The player stops a banjo's strings on this board, glued to the neck. Datum: glue face, at the nut's edge under the third string; s runs toward the body.

- Neck edges at s = 0: 19.25 mm to the treble side, 11.25 mm to the bass side. They spread by 0.6° and 1°. From s = 135 to 165 the bass edge steps out to mirror the treble edge. A 1 mm strip covers each side of the board.
- 22 frets at s = 670(1 − 2^(−n/12)). Tang 0.95 mm, 1.3 mm over barbs, 1.5 mm deep; crown 1 mm high.
- The first string's underside is 6.1 mm up at the nut and rises 6 mm per metre. It should clear fret 1 by 0.3 to 0.5 mm.
- A metal hoop, radius 145.4, is centred at s = 632.6.
- Markers 1.5 mm thick: ten 6 mm, eighty 3 mm. A 3 mm string post stands at s = 164.5, 17 mm to the bass side.
- Finest cutter: 1 mm. 2,000 a year.

String height fixes the thickness. At fret 1 the string is 6.33 mm up; a 5 mm board and a 1 mm crown leave 0.33 mm. Rosewood stands up to fingers and wire.

The 1 mm cutter sets the fret slots: 1 mm wide, 1.8 mm deep, with round ends. The tang slides in and its barbs bite 0.15 mm into each flank. The slots stop 0.4 mm short of the board's edges, so the side strips cover clean wood and back the thin end walls. Below them 3.2 mm of wood remains.

The outline follows the neck edges, 1 mm inside them, including the step on the bass side. The body end is hollowed to a 146.4 mm radius, which keeps it 1 mm off the hoop, just beyond the last fret at 482 mm.

Marker pockets are 1.5 mm deep and 0.1 mm over size for glue, and the string post gets a hole 3.5 mm deep. Slots, pockets and outline are routed in one set-up, so they stay in register.

CAD program (FreeCAD, mm):

```python
"""Fingerboard."""

from math import radians, sqrt, tan

import FreeCAD as App
import Part
from FreeCAD import Vector

HOOP_R = 145.4
SCALE = 670
FRETS = 22
NUT_X = 4
NUT_W = 30.5
TAPER, UPPER_TAPER = 0.6, 1  # degrees of each edge, and of the bass edge above the fifth peg
BUMP_AT, BUMP_L = 135, 30
BOARD_L = 488
BINDING_T = 1
LARGE_DOT = 6
SMALL_DOT = 3
BOARD_T = 5
DOT_T = 1.5
FRET_SLOT = 1
SLOT_DEPTH = 1.8
SLOT_WALL = 0.4
FRET_AT = [SCALE * (1 - 2 ** (-n / 12)) for n in range(FRETS + 1)]
DOT_ROW = [(9, 0), (17, 0)]  # small dots, mirrored about the middle of a fret's field
DOT_ARMS = {1: [(5.5, 7.5), (10, 13.5)], 3: [(5.5, 6), (10, 11.5)], 5: [(6, 5.5), (11, 10.5)], 6: [(10, 0)],
            7: [(9, 4.5), (15.5, 8)], 10: [(9, 4), (16, 6.5)], 12: [(9, 3), (16.5, 6)], 15: DOT_ROW,
            16: [(11.5, 0)], 17: DOT_ROW, 19: DOT_ROW, 22: DOT_ROW}
PIP_AT = (-17, -164.5)
PIP_D = 3
PIP_DEPTH = 3.5


def treble_edge(s):
    """The neck's edges at s from the nut."""
    return NUT_X + NUT_W / 2 + s * tan(radians(TAPER))


def bass_edge(s):
    t = min(max((s - BUMP_AT) / BUMP_L, 0), 1)
    share = 2 * t * t if t < 0.5 else 1 - 2 * (1 - t) ** 2
    return (1 - share) * (NUT_X - NUT_W / 2 - s * tan(radians(UPPER_TAPER))) - share * treble_edge(s)


def dots(d):
    """Where the position dots of diameter d lie."""
    found = []
    for n in range(1, FRETS + 1):
        x, y, arms = NUT_X * (n <= 5), -(FRET_AT[n - 1] + FRET_AT[n]) / 2, DOT_ARMS.get(n, [])
        if (len(arms) == 2) == (d == LARGE_DOT):
            found.append((x, y))
        if d == SMALL_DOT:
            found += sorted({(x + i * u, y + j * v) for u, v in arms for i in (1, -1) for j in (1, -1)})
    return found


def board():
    """The plain board, inside the binding; two arcs make the step at the fifth peg."""
    a, b, d, e = [Vector(bass_edge(s) + BINDING_T, -s, 0) for s in (0, BUMP_AT, BUMP_AT + BUMP_L, BOARD_L)]
    upper = b + (b - a).normalize() * (BUMP_L / 4)
    lower = d - (e - d).normalize() * (BUMP_L / 4)
    treble_end = Vector(treble_edge(BOARD_L) - BINDING_T, -BOARD_L, 0)
    treble_nut = Vector(treble_edge(0) - BINDING_T, 0, 0)

    radius = HOOP_R + 1
    sagitta = radius - sqrt(radius ** 2 - ((treble_end - e).Length / 2) ** 2)
    hoop = Part.Arc(e, (e + treble_end) * 0.5 + Vector(0, sagitta, 0), treble_end)
    sides = Part.makePolygon([treble_end, treble_nut, a, upper, lower, e])
    solid = Part.Face(Part.Wire(sides.Edges + [hoop.toShape()])).extrude(Vector(0, 0, BOARD_T))

    middles = [corner + Vector(0, 0, BOARD_T / 2) for corner in (upper, lower)]
    step = [edge for edge in solid.Edges if any((edge.CenterOfMass - m).Length < 0.001 for m in middles)]
    return solid.makeFillet(BUMP_L + 5, step)


def fret_middle(n):
    return (treble_edge(FRET_AT[n]) + bass_edge(FRET_AT[n])) / 2, -FRET_AT[n]


def fret_length(n):
    """Of the slot, and of the tang's foot."""
    return round(treble_edge(FRET_AT[n]) - bass_edge(FRET_AT[n]) - 2 * (BINDING_T + SLOT_WALL), 1)


def fret_slot(n):
    x, y = fret_middle(n)
    r = FRET_SLOT / 2
    h = fret_length(n) / 2 - r
    p1 = Vector(x - h, y - r, BOARD_T)
    p2 = Vector(x + h, y - r, BOARD_T)
    p3 = Vector(x + h, y + r, BOARD_T)
    p4 = Vector(x - h, y + r, BOARD_T)
    outline = Part.Wire([
        Part.LineSegment(p1, p2).toShape(),
        Part.Arc(p2, Vector(x + h + r, y, BOARD_T), p3).toShape(),
        Part.LineSegment(p3, p4).toShape(),
        Part.Arc(p4, Vector(x - h - r, y, BOARD_T), p1).toShape(),
    ])
    return Part.Face(outline).extrude(Vector(0, 0, -SLOT_DEPTH))


def hole(x, y, d, depth):
    return Part.makeCylinder(d / 2, depth, Vector(x, y, BOARD_T - depth))


cutters = [fret_slot(n) for n in range(1, FRETS + 1)]
for d in (LARGE_DOT, SMALL_DOT):
    cutters += [hole(x, y, d + 0.1, DOT_T) for x, y in dots(d)]
cutters.append(hole(*PIP_AT, PIP_D + 0.1, PIP_DEPTH))

result = board().cut(cutters)
Part.show(result)
```
